A truck's tiller post turns in two ball bearings in a steel housing. The upper bearing, 52 mm outside, lies flush with the top of a round boss 86 mm across, and it needs a keeper so that its outer ring can't creep upward. Shoulders in the housing take the post's thrust both ways, so the keeper sees little load. Through it passes a 31 mm collar of the turning post, and 5 mm above the boss the post widens to 48 mm. Dust and an occasional splash fall on it, and it is in view. One per truck makes 200 a year.

With hardly any load, this is a flat ring whose sizes come from what surrounds it. The height is 5 mm, so I use 4 mm plate and leave 1 mm to the turning post.

The bore is 46. It covers the outer ring by 3 mm all round and stays 7.5 mm clear of the post's collar. The post's 48 mm shoulder overlaps the bore from above, so dirt has to find its way through a 1 mm gap before it reaches the bearing.

Outside, the ring matches the boss at 86. Four M4 screws sit on a 70 circle, about midway between bearing seat and rim. They are countersunk, because a raised head would leave a dirt trap in view; the countersink is 2.2 deep and leaves 1.8 of plate under it.

Laser-cut S235, countersunk and powder coated, is enough. A turned ring would cost more and do nothing better.

The part in CadQuery (millimetres):

```python
"""Bearing cap."""

import cadquery as cq

BOSS_D = 86
BEARING_CAP_T = 4
BEARING_CAP_PCD = 70
CLEAR = {3: 3.4, 4: 4.5, 5: 5.5, 6: 6.6, 8: 9, 10: 11, 12: 13.5}
SHOULDER_D = 46


def make_bearing_cap():
    d = 4
    return (
        cq.Workplane("XY")
        .circle(BOSS_D / 2)
        .circle(SHOULDER_D / 2)
        .extrude(BEARING_CAP_T)
        # Clearance hole with the countersink of ISO 10642.
        .faces(">Z")
        .workplane(origin=(0, 0, BEARING_CAP_T))
        .polarArray(BEARING_CAP_PCD / 2, 45, 360, 4)
        .cskHole(CLEAR[d], 2.24 * d, 90)
    )


result = make_bearing_cap()
```
